A barbecue's stand rests at one side on a level steel tube, 31.75 mm in diameter, and each end of that tube needs a foot that grips the ground, spares a patio and covers the cut edge. At worst each foot carries 135 N. When the stand is folded, the tube's ends come to lie between the two wheels with 8 mm on each side, and the feet must not touch them. They stay on through wet grass, sun and being dragged about; 40,000 a year.

The foot has to grip both the tube and the ground, so it is a soft cap of TPE, injection-moulded in one piece.

It holds by stretch alone. The bore is moulded at 30.96 mm, 2.5% under the tube's size, and the cap sits 17 mm deep on the tube. No glue or screw is needed, and a worn cap can be pulled off and replaced.

The outside is 35 mm, which leaves a wall of 2 mm and keeps the steel off the ground. The closed end is 3 mm thick, since the tube's cut edge presses on it. That uses 3 of the 8 mm beside each wheel and leaves 5. The outer edge is rounded to 2 mm, so that it doesn't catch when the legs are folded. The plain cup shape strips off its core without slides in the mould.

CAD program (CadQuery, mm):

```python
"""Foot cap."""

import cadquery as cq

CAP_FIT = 0.975
BAR_D = 31.75
FOOT_CAP_D = 35
FOOT_CAP_L = 20
FOOT_CAP_END = 3
d = FOOT_CAP_D
length = FOOT_CAP_L
bore = BAR_D * CAP_FIT
end = FOOT_CAP_END

cap = (
    cq.Workplane("XY")
    .circle(d / 2)
    .extrude(length)
    .faces(">Z")
    .edges()
    .fillet(2)
    .faces("<Z")
    .workplane()
    .hole(bore, length - end)
)

result = cap
```
